This wheel carries a clock's alarm hand and decides when the bells ring. Depths are from the dial's face: minus in front, plus behind. 200,000 a year.

- It rests on a boss, 9.6 mm across with a 7.8 bore, whose face is at 2.8.
- The hour pipe turns inside it: 5.5 mm across at -1.8, 5.6 at 4.
- Alarm hand: 7.4 hole, 1 mm long, front at -1.8, pushed on.
- Setting pinion: 20 teeth, module 0.5, 20 degrees, shift +0.4, at 2.8 to 4.3; axis 17 mm away.
- A sprung cam rides on its rear face at 4.0 and turns past it by half a degree a minute. It has two curved pawls on opposite sides, at radii 6 and 8.5, 1.2 wide, 30 degrees long and 0.8 tall. The leading 25 degrees are a ramp.
- The pawls must drop in once a turn. The bells stop when they have climbed 0.3 mm, wanted after about 30 minutes.

At 17 mm from a 20-tooth pinion, module 0.5 gives 48 teeth. Wheel and pipe are one acetal moulding, 1.2 mm thick at the teeth, so the 0.8 pawls drop fully home.

Each pawl gets its own curved slot, 1.8 mm wide, at radii 6 and 8.5. The slots lie on opposite sides and their tracks don't overlap, with 0.7 mm between them in radius, so half a turn later each pawl still rides on solid face. The inner slot starts at 5.1, outside the boss.

Slot length sets the ringing. At 36 degrees it leaves a 30 degree pawl 6 degrees free, or 12 minutes. Then the ramp climbs 0.3 mm in about 9 degrees, another 19 minutes: 31 in all. The pawls are right out after 31 degrees, about an hour.

The pipe is 7.5 mm across where the hand's ribbed seat begins. Its bore goes from 5.7 at the front to 5.8, which clears the hour pipe by about 0.2 and lets one core pin form it from behind.

The part in CadQuery (millimetres):

```python
"""Alarm wheel."""

from math import acos, cos, degrees, pi, radians, sin, tan
import cadquery as cq

DRAFT = 0.5
PLAY, GRIP = 0.2, 0.1  # on the diameter of moulded running fits and of press fits
RIB_PITCH, RIB_GROOVE = 0.8, 0.4  # straight knurl of the press seats in plastic
HANDS = {"alarm": (-1.8, 7.4, 9.5, -90), "hour": (-3.5, 5.4, 7.8, -56)}
HAND_T, HAND_COLLAR = 0.4, 0.6
ALARM_MESH = (20, 48, 0.5)
PRESSURE_ANGLE, SHIFT, BACKLASH = 20, 0.4, 0.12
WHEEL_ADDENDUM = 1
DEDENDUM = 1.35
ALARM_Z = (2.8, 4)
PAWLS = (6, -8.5)
PAWL_W = 1.2
NOTCH_ANGLE = 36
TRIP_LEAD = 1.3  # degrees that the cam lags behind the hour hand, by play in its drive: the slots are turned back as much, so it drops as the hour hand meets the alarm hand


def polar(r, angle):
    return r * cos(radians(angle)), r * sin(radians(angle))


def rod(d, base, end):
    """A round pin or hole, d across at its end and wider toward its base by the draft."""
    base_r = d / 2 + abs(end - base) * tan(radians(DRAFT))
    return cq.Workplane("XZ").polyline([(0, base), (base_r, base), (d / 2, end), (0, end)]).close().revolve()


def ribbed(d, base, end):
    """A plastic shaft whose ribs are crushed by a mate of diameter d."""
    count = round(pi * d / RIB_PITCH)
    plane = cq.Workplane("XY", origin=(0, 0, base))
    grooves = plane.polarArray((d + GRIP) / 2, 180 / count, 360, count).circle(RIB_GROOVE / 2).extrude(end - base)
    return plane.circle((d + GRIP) / 2).extrude(end - base).cut(grooves)


def teeth(plane, count, module, shift, addendum, backlash):
    """Involute teeth, the first on +X."""
    alpha = radians(PRESSURE_ANGLE)
    base, tip, root = (module * r for r in (count / 2 * cos(alpha), count / 2 + shift + addendum, count / 2 + shift - DEDENDUM))

    def half_width(r):
        roll = acos(min(base / r, 1))
        return degrees((pi / 2 + 2 * shift * tan(alpha) - backlash / module) / count + tan(alpha) - alpha - tan(roll) + roll)

    flank = [(r, half_width(r)) for r in (root, (max(base, root) + tip) / 2, tip)]
    profile = plane.moveTo(*polar(root, -flank[0][1]))
    for angle in (360 * i / count for i in range(count)):
        up, down = ([polar(r, angle + side * w) for r, w in flank] for side in (-1, 1))
        next_root = polar(root, angle + 360 / count - flank[0][1])
        profile = profile.threePointArc(up[1], up[2]).lineTo(*down[2]).threePointArc(down[1], down[0]).lineTo(*next_root)
    return profile.close()


alarm = teeth(
    cq.Workplane("XY", origin=(0, 0, ALARM_Z[0])), ALARM_MESH[1], ALARM_MESH[2], -SHIFT, WHEEL_ADDENDUM, BACKLASH
).extrude(ALARM_Z[1] - ALARM_Z[0])

# A pipe from its root to the seat of its hand, and the bore through the whole piece.
front, seat = HANDS["alarm"][:2]
shoulder = front + HAND_T + HAND_COLLAR
alarm = (
    alarm.union(rod(seat + GRIP, ALARM_Z[0], shoulder))
    .union(ribbed(seat, front, shoulder))
    .cut(rod(HANDS["hour"][1] + GRIP + PLAY, ALARM_Z[1], front))
)

for r in PAWLS:  # unequal radii: the pawls find their notches once in twelve hours
    notch = (
        cq.Workplane("XZ")
        .moveTo(r, sum(ALARM_Z) / 2)
        .rect(PAWL_W + 0.6, 4)
        .revolve(NOTCH_ANGLE, (0, 0, 0), (0, 1, 0))
        .rotate((0, 0, 0), (0, 0, 1), -TRIP_LEAD)
    )
    alarm = alarm.cut(notch)

result = alarm
```
